The right front leg of a rocking chair stands between a seat 22 mm thick and a runner 26 mm wide and 38 mm deep. With its axis at the seat's underside as datum, it meets the runner's top 275 mm lower, 14.4 mm further out and 16.8 mm further forward. Seat and runner are both spot-faced square to the leg, 28 mm across and 1.2 mm deep. Three stretchers reach it with pins 14.9 mm across, which begin 19 mm from its axis: one from straight inboard, 137 mm down, 19 mm long; two from the rear, 92 and 184 mm down, 21 mm long, coming from 1.3 and 1.9 degrees inboard. A 5 mm cross pin locks the foot, 9 mm below the runner's top. At worst the leg carries 550 N, and every stroke racks it. The chair should look Victorian; 300 right legs are needed a year.

Three sockets in one leg decide its thickness. Turned from maple to a 38 mm belly, it has room for 15 mm sockets, 20 to 22 mm deep, with at least 9 mm of wood left around the bottom of each. Their different heights keep them from meeting.

The weight goes through shoulders, not tenon ends. The foot's shoulder is 24 mm across and leaves about 250 mm² around its socket, so 550 N presses with 2.2 MPa on the runner.

The upper tenon is 18.9 mm across and 16 mm long, which stops it below the seat's top face. The lower one is 15.9 mm across, to leave 5 mm of runner on each side at the socket's mouth, and 22 mm long, with a hole for the cross pin. The socket follows the leg's slant, so at its bottom the outer side is down to 3.8 mm. Both have a lead-in at the end.

The rings and necks sit above and below the belly, clear of the sockets. The turned blank suits either side of the chair, because only the boring gives it a hand.

The part in FreeCAD (millimetres):

```python
"""Right leg, built along its own axis (z), with the origin at the seat's underside.

Places on the chair are given with x from its middle, y back from the seat's front edge and z up from the floor.
"""

import FreeCAD as App
import Part
from FreeCAD import Vector
from math import atan2, copysign, cos, degrees, radians, sqrt

PLAY, ROOM = 0.1, 1  # for glue: off each pin and cheek, and under each pin's end
CROSS_PIN_D, CROSS_PIN_DOWN = 5, 9  # through runner and tenon
SEAT_H = 360
SEAT_T = 22
SEAT_Z = SEAT_H - SEAT_T
POST_W, POST_D, POST_Y, SPAN = 25, 35, 405, 363
POST_X = (SPAN + POST_W) / 2
REAR_LEG_R = 1300
POST_TIP = 30
LEG_X, LEG_Y, SPLAY, LEG_RAKE, FOOT_Z = 198, 33, 3, 3.5, 63
LEG_PIN_D, LEG_PIN_L, FOOT_PIN_D, FOOT_PIN_L = 19, 16, 16, 22  # tenons in the seat and in the runners
SPOT_DEEP = 1.2
LEG_D = 38
PIN_D = 15
PIN_L = 19
SIDE_PIN_L = 21
FRONT_Z = 201
SIDE_Z = (246, 154)
RUNNER_W = 26
LEG_L = (SEAT_Z - FOOT_Z) / cos(radians(SPLAY)) / cos(radians(LEG_RAKE))
LEG = [(SPOT_DEEP, 27), (-11, 25), (-37, 27, 32), (-45.5, 27, 32), (-52, 25, 29), (-77, 32.5, LEG_D), (-90, 37.5, 36.5),
       (-195, 35, LEG_D), (-204, 29.5, 33.5), (-212, 30, 33.5), (-LEG_L - SPOT_DEEP, 24, 28.5)]
LEG_TILT = App.Rotation(Vector(1, 0, 0), -LEG_RAKE) * App.Rotation(Vector(0, 1, 0), -SPLAY)
LEG_TOP, UP_LEG = App.Placement(Vector(LEG_X, LEG_Y, SEAT_Z), LEG_TILT), LEG_TILT.multVec(Vector(0, 0, 1))


def on_leg(z):
    """The front leg's axis at a height."""
    return Vector(LEG_X, LEG_Y, SEAT_Z) + UP_LEG * ((z - SEAT_Z) / UP_LEG.z)


def on_post(z):
    """The middle of the post's tapering leg at a height."""
    depth = POST_D + (POST_TIP - POST_D) * ((SEAT_Z - z) / (SEAT_Z - FOOT_Z)) ** 2
    return Vector(POST_X, POST_Y + REAR_LEG_R - sqrt(REAR_LEG_R**2 - (SEAT_Z - z) ** 2) + depth / 2, z)


def facing(at, way):
    """A place whose z points that way."""
    return App.Placement(at, App.Rotation(Vector(0, 0, 1), way))


def along_z(z):
    """A shift along z."""
    return App.Placement(Vector(0, 0, z), App.Rotation())


FRONT_FOOT, REAR_FOOT = on_leg(FOOT_Z), on_post(FOOT_Z)
TOE_IN = degrees(atan2((FRONT_FOOT - REAR_FOOT).x, (REAR_FOOT - FRONT_FOOT).y))
RUNNER = App.Placement(Vector(FRONT_FOOT.x, FRONT_FOOT.y, 0), App.Rotation(Vector(0, 0, 1), TOE_IN))
FOOT = RUNNER.inverse() * App.Placement(FRONT_FOOT, LEG_TILT)  # the runner's socket is bored at the leg's slant
_, PIN_Y, PIN_Z = FOOT.multVec(Vector(0, 0, -CROSS_PIN_DOWN))
FOOT_PIN = App.Placement(Vector(RUNNER_W / 2, PIN_Y, PIN_Z), App.Rotation(Vector(0, 1, 0), 90))
SIDE_WAYS = [(on_post(z) - on_leg(z)).normalize() for z in SIDE_Z]
FRONT_END = on_leg(FRONT_Z) - Vector(LEG_D / 2, 0, 0)

# Holes that a jig bores: (mouth, with z out of the wood; diameter; depth)
LEG_BORES = [
    (RUNNER * FOOT_PIN * along_z((FOOT_PIN_D - RUNNER_W) / 2 + ROOM), CROSS_PIN_D, FOOT_PIN_D + 2 * ROOM),
    (facing(FRONT_END, Vector(-1, 0, 0)), PIN_D, PIN_L + ROOM),
    *[(facing(on_leg(z) + way * (LEG_D / 2), way), PIN_D, SIDE_PIN_L + ROOM) for z, way in zip(SIDE_Z, SIDE_WAYS)],
]
BORE_LEAD = 1  # each bore starts this far outside its mouth, clear of the round of the leg


def turned(rows):
    """A turned piece, its axis along z."""
    start = last = Vector(0, 0, rows[0][0])
    edges = []
    for z, d, *crest in rows:
        point = Vector(d / 2, 0, z)
        if crest:
            middle = Vector(crest[0] / 2, 0, (last.z + z) / 2)
            edges.append(Part.Arc(last, middle, point).toShape())
        else:
            edges.append(Part.LineSegment(last, point).toShape())
        last = point
    end = Vector(0, 0, last.z)
    edges.append(Part.LineSegment(last, end).toShape())
    edges.append(Part.LineSegment(end, start).toShape())
    return Part.Face(Part.Wire(edges)).revolve(Vector(0, 0, 0), Vector(0, 0, 1), 360)


def pin_rows(shoulder, d, length):
    """A round tenon with a lead-in; a negative length points down."""
    return [(shoulder, d - PLAY), (shoulder + length - copysign(1, length), d - PLAY), (shoulder + length, d - PLAY - 2)]


LEG_ROWS = [*pin_rows(LEG[0][0], LEG_PIN_D, LEG_PIN_L)[::-1], *LEG, *pin_rows(LEG[-1][0], FOOT_PIN_D, -FOOT_PIN_L)]


def make_right_leg():
    leg = turned(LEG_ROWS)
    for mouth, d, depth in LEG_BORES:
        drill = Part.makeCylinder(d / 2, depth + BORE_LEAD)
        drill.Placement = LEG_TOP.inverse() * mouth * along_z(-depth)
        leg = leg.cut(drill)
    return leg


result = make_right_leg()
Part.show(result)
```
